- Job: close the rear of an actuator's gear case and carry its drive. Outdoors, IP67; 20,000 a year.
- Datum: screw axis and the seam with the housing; z rearward, mm.
- Rear adapter on the axis: 30 mm pilot, shoulder at z = 48, with an M28 nut outside. It leaves the cover 2,100 N of thrust; an O-ring 30 × 2 seals it.
- Idler shaft at (10, 49), ending at z = 25.5. Its flanged bush has a 16 mm spigot, 5 long, and seats at z = 14.4. The driver reaches the shaft's end with a 6 mm key, through an M16 × 1.5 plug with a 23 mm head and an O-ring 16 × 1.5.
- Motor plate, seated at z = 0: M4 screws at (±25, 28) and (-14, 96), 6 mm dowels at (±26.3, -30). It brings 11.9 N m of brake torque.
- Housing: M5 screws at (±29.5, 93.5) and (±33, 21.5), with a seal ring under each head; gasket 1.6 thick, to be squeezed a quarter.
- Two 7 mm cord grooves pass at (±26.5, 103.5).

Everything in the drive is located from this piece, so its seats need machining, while the shell around them only needs to be tight and cheap. A zinc die casting with 3 mm walls gives both; powder coat protects the outside.

The adapter's pilot sits in a 30.04 mm bore. Between its shoulder and the outer nut lie 7.5 mm of metal, inside a 42 mm boss that blends into the back. The thrust between the pins stays in the adapter, so this boss sees thrust only in a run against the outer stop: 2,100 N once the impact is over.

The brake torque enters through the two dowels as a couple. They stand 52.6 mm apart: 11.9 / 0.0526 = 226 N each. They are pressed into 5.98 mm holes.

A rebate 1.2 mm deep sets the gasket's squeeze, with metal touching metal inside it. The override opening lies in a 26 mm recess, so the plug's head is sheltered. Bosses for the long screws are cored from both ends to keep the walls even.

The model, in CadQuery:

```python
"""Rear cover."""

from math import radians, sqrt, tan
import cadquery as cq

WIDE, TOP, BOTTOM = 76.2, 109, -38.5
WAIST_Y = 35
SIDE_R = 650
CROWN_R = 125
WALL = 3
DRAFT = 0.5
SQUEEZED = 1.2
EDGE = 2
BACK_Z, BACK_Y, BACK_R, BACK_ROUND = 47, -20, 900, 17
PLATE_M = 4
PLATE_THREAD = 12
BOSS_D, BOSS_Z, SEAT_Z = 42, 55.5, 48  # boss for the rear adapter
COVER_SCREWS = [(side * x, y, z) for x, y, z in ((29.5, 93.5, 33.5), (33, 21.5, 43.5)) for side in (1, -1)]
CABLE_D, GROOVE_X, GROOVE_Y = 7, 26.5, 103.5
RECESS_D = 26
RECESS_Z = 36
PLUG_M, PLUG_L, PLUG_GLAND_D, PLUG_GLAND = 16, 8, 20, 1.2
CUP_M = 42
PILOT_BORE = 30.04
GLAND_D = 35
GLAND_DEEP = 1.5
COARSE, IDLER_TEETH, OUTPUT_TEETH = 2, 19, 31
WHEEL_W = 10
IDLER_W = 12
IDLER_X = 10
IDLER = (IDLER_X, sqrt((COARSE * (IDLER_TEETH + OUTPUT_TEETH) / 2) ** 2 - IDLER_X**2))
WHEEL_Z = -10.8
BUSH_D, BUSH_SEAT, BUSH_T, END_PLAY = 16, 5, 3, 0.2
REAR_BUSH_Z = WHEEL_Z + WHEEL_W + IDLER_W + END_PLAY + BUSH_T
PLATE_SCREWS, DOWELS = [(25, 28), (-25, 28), (-14, 96)], [(26.3, -30), (-26.3, -30)]
DOWEL_D = 6
DOWEL_PRESS = 5.98
DOWEL_L = 40
DOWEL_Z = -29


def rounds(places, d, z0, z1, draft=0):
    """Bosses or holes along Z: d across at z0, widening by draft toward z1."""
    (low, r_low), (high, r_high) = sorted([(z0, d / 2), (z1, d / 2 + abs(z1 - z0) * tan(radians(draft)))])
    if draft:
        tool = cq.Solid.makeCone(r_low, r_high, high - low, cq.Vector(0, 0, low))
    else:
        tool = cq.Solid.makeCylinder(d / 2, high - low, cq.Vector(0, 0, low))
    return cq.Workplane("XY").pushPoints([p[:2] for p in places]).eachpoint(lambda loc: tool.moved(loc))


def pad(x0, x1, y0, y1, z0, z1, draft=DRAFT, r=1):
    """A round-cornered pad or pocket along Z, widening by draft toward z1."""
    wide, high = abs(x1 - x0), y1 - y0
    grow = (z1 - z0) * tan(radians(draft))
    start = cq.Sketch().rect(wide, high).vertices().fillet(r)
    end = cq.Sketch().rect(wide + 2 * grow, high + 2 * grow).vertices().fillet(r + grow)
    return (
        cq.Workplane("XY", origin=((x0 + x1) / 2, (y0 + y1) / 2, z0))
        .placeSketch(start, end.moved(cq.Location((0, 0, z1 - z0))))
        .loft(ruled=True)
    )


def drilled(places, d, z0, z1):
    """Blind holes from z0 to z1 that end in the drill's point."""
    tool = cq.Solid.makeCylinder(d / 2, z1 - z0, cq.Vector(0, 0, z0)).fuse(
        cq.Solid.makeCone(d / 2, 0, 0.3 * d, cq.Vector(0, 0, z1))
    )
    return cq.Workplane("XY").pushPoints(places).eachpoint(lambda loc: tool.moved(loc))


def corners(places, r, z0, z1, draft=DRAFT):
    """Cuts round each place and out to the nearest corner: a recess in a piece, a boss in a room."""
    tools = cq.Workplane("XY")
    for x, y, *more in places:
        side, up = (1 if x > 0 else -1), (1 if y > 0 else -1)
        tools.add(pad(x - side * r, x + side * 20, *sorted((y - up * r, y + up * 25)), z0, z1, draft, r))
    return tools


def flank(y):
    """Half the width of the case at its seam."""
    return WIDE / 2 - (y - WAIST_Y) ** 2 / (2 * SIDE_R)


def case_outline(inset=0):
    shoulder = TOP - CROWN_R + sqrt(CROWN_R**2 - flank(GROOVE_Y) ** 2)
    outline = (
        cq.Workplane("XY")
        .moveTo(flank(BOTTOM), BOTTOM)
        .threePointArc((flank(WAIST_Y), WAIST_Y), (flank(shoulder), shoulder))
        .threePointArc((0, TOP), (-flank(shoulder), shoulder))
        .threePointArc((-flank(WAIST_Y), WAIST_Y), (-flank(BOTTOM), BOTTOM))
        .close()
    )
    return outline.offset2D(-inset, "intersection") if inset else outline


def cover_form(inset=0):
    back = cq.Workplane("YZ", origin=(-WIDE, BACK_Y, BACK_Z - BACK_R)).circle(BACK_R - inset).extrude(2 * WIDE)
    form = (
        case_outline(inset)
        .extrude(BOSS_Z, taper=0.7)
        .intersect(back)
        .edges()
        .filter(lambda e: e.Center().z > 20 and abs(e.Center().x) < 1)
        .fillet(BACK_ROUND - inset)
    )
    if not inset:
        # the edges round the two barrelled sides, all but the seam
        form = form.faces("<X or >X").edges("not <Z").chamfer(EDGE)
    return form


def cover_room():
    """The inside of the rear cover, less its bosses."""
    ribs = [(s * (flank(y) - WALL), y) for s in (1, -1) for y in (-17, 45, 68)] + [(s * 14, BOTTOM + WALL) for s in (1, -1)] + [(6, TOP - WALL)]
    webs = [((a[0] + b[0]) / 2, (a[1] + b[1]) / 2) for a, b in zip(PLATE_SCREWS, COVER_SCREWS[2:])]
    x, y = PLATE_SCREWS[2]
    room = (
        cover_form(WALL)
        .union(rounds([(0, 0)], CUP_M + 1, SEAT_Z, 0, 1))
        .cut(rounds(ribs, 4, 0, BOSS_Z, DRAFT))  # their ends locate the gasket
        .cut(corners(COVER_SCREWS[:2] + DOWELS, 4.8, 0, BOSS_Z, 0.8))
        .cut(rounds(COVER_SCREWS[2:], 10, 0, BOSS_Z, 0.8))
        .cut(rounds(PLATE_SCREWS, 7.8, 0, BOSS_Z, DRAFT))
        .cut(rounds(webs, 4, 0, BOSS_Z, DRAFT))  # webs to the walls
        .cut(pad(x - 1.2, x + 1.2, y + 3, TOP, 0, BOSS_Z, r=0.5))
        .cut(rounds([(s * GROOVE_X, GROOVE_Y) for s in (1, -1)], CABLE_D + 2 * WALL, 0, BOSS_Z, 0.9))
    )
    for x, y, z in COVER_SCREWS:  # behind the screw heads
        room = room.cut(rounds([(x, y)], 16, z - WALL, BOSS_Z, 3))
    return (
        room
        .cut(rounds([IDLER], BUSH_D + 6, REAR_BUSH_Z, BOSS_Z, 1.5))
        .cut(rounds([IDLER], RECESS_D + 2 * WALL, RECESS_Z - WALL - 1, BOSS_Z, 2))
    )


def cover_casting():
    boss = (  # the adapter's boss blends into the back
        cq.Workplane("XZ")
        .polyline([
            (BOSS_D / 2 + 0.2, BOSS_Z - 3),
            (BOSS_D / 2, BOSS_Z),
            (0, BOSS_Z),
            (0, BACK_Z - 7),
            (BOSS_D / 2 + 10, BACK_Z - 7),
            (BOSS_D / 2 + 10, BACK_Z - 4),
        ])
        .radiusArc((BOSS_D / 2 + 0.2, BOSS_Z - 3), 40)
        .close()
        .revolve(360, (0, 0, 0), (0, 1, 0))
    )
    groove = (
        cq.Workplane("XY")
        .moveTo(-CABLE_D / 2, 0)
        .threePointArc((0, -CABLE_D / 2), (CABLE_D / 2, 0))
        .lineTo(CABLE_D / 2 + 0.4, 16)
        .lineTo(-CABLE_D / 2 - 0.4, 16)
        .close()
        .extrude(BACK_Z, taper=-DRAFT)
    )
    cover = cover_form().union(boss).cut(cover_room())
    for side in (1, -1):
        cover = cover.cut(groove.translate((side * GROOVE_X, GROOVE_Y, 0)))
    for x, y, z in COVER_SCREWS:  # the screws' pockets run out to the sides
        side = 1 if x > 0 else -1
        cover = (
            cover
            .cut(pad(x - side * 5.5, x + side * 20, y - 5.5, y + 5.5, z, BOSS_Z, 2, 5.4))
            .cut(rounds([(x, y)], 5.3, z / 2, z, 1))
            .cut(rounds([(x, y)], 5.3, z / 2, 0, 1))
        )
    return (
        cover
        .cut(rounds([IDLER], RECESS_D, RECESS_Z, BOSS_Z, 2))
        .cut(rounds(DOWELS, DOWEL_D - 0.6, 0, BACK_Z - 9, -0.9))
    )


def gasket_window(play=0):
    """The inside of the cover gasket, where cover and housing meet metal on metal."""
    cables = [(s * GROOVE_X, GROOVE_Y) for s in (1, -1)]
    return (
        case_outline(WALL + 0.2 + play)
        .extrude(SQUEEZED)
        .cut(rounds(cables, CABLE_D + 2 * (WALL + 0.2 + play), 0, SQUEEZED))
    )


# the gasket's rebate sets its squeeze
rebate = cq.Workplane("XY").rect(2 * WIDE, 3 * TOP).extrude(SQUEEZED).cut(gasket_window(0.3))

result = (
    cover_casting()
    .cut(rebate)
    .cut(rounds([(0, 0)], PILOT_BORE, SEAT_Z, BOSS_Z))
    .cut(rounds([(0, 0)], GLAND_D, SEAT_Z, SEAT_Z + GLAND_DEEP))  # O-ring 30 x 2
    .cut(rounds([IDLER], BUSH_D, REAR_BUSH_Z, REAR_BUSH_Z + BUSH_SEAT + 1))
    .cut(rounds([IDLER], PLUG_M - 1.5, REAR_BUSH_Z, RECESS_Z))
    .cut(rounds([IDLER], PLUG_M, RECESS_Z - PLUG_L - 3, RECESS_Z))
    .cut(rounds([IDLER], PLUG_GLAND_D, RECESS_Z - PLUG_GLAND, RECESS_Z))  # O-ring 16 x 1.5
    .cut(drilled(DOWELS, DOWEL_D - 0.2, 0, DOWEL_Z + DOWEL_L + 1.55))
    .cut(rounds(DOWELS, DOWEL_PRESS, 0, DOWEL_Z + DOWEL_L + 1))
    .cut(rounds(PLATE_SCREWS, PLATE_M, 0, PLATE_THREAD))
    .cut(drilled(PLATE_SCREWS, PLATE_M - 0.7, 0, PLATE_THREAD + 3))
)
```
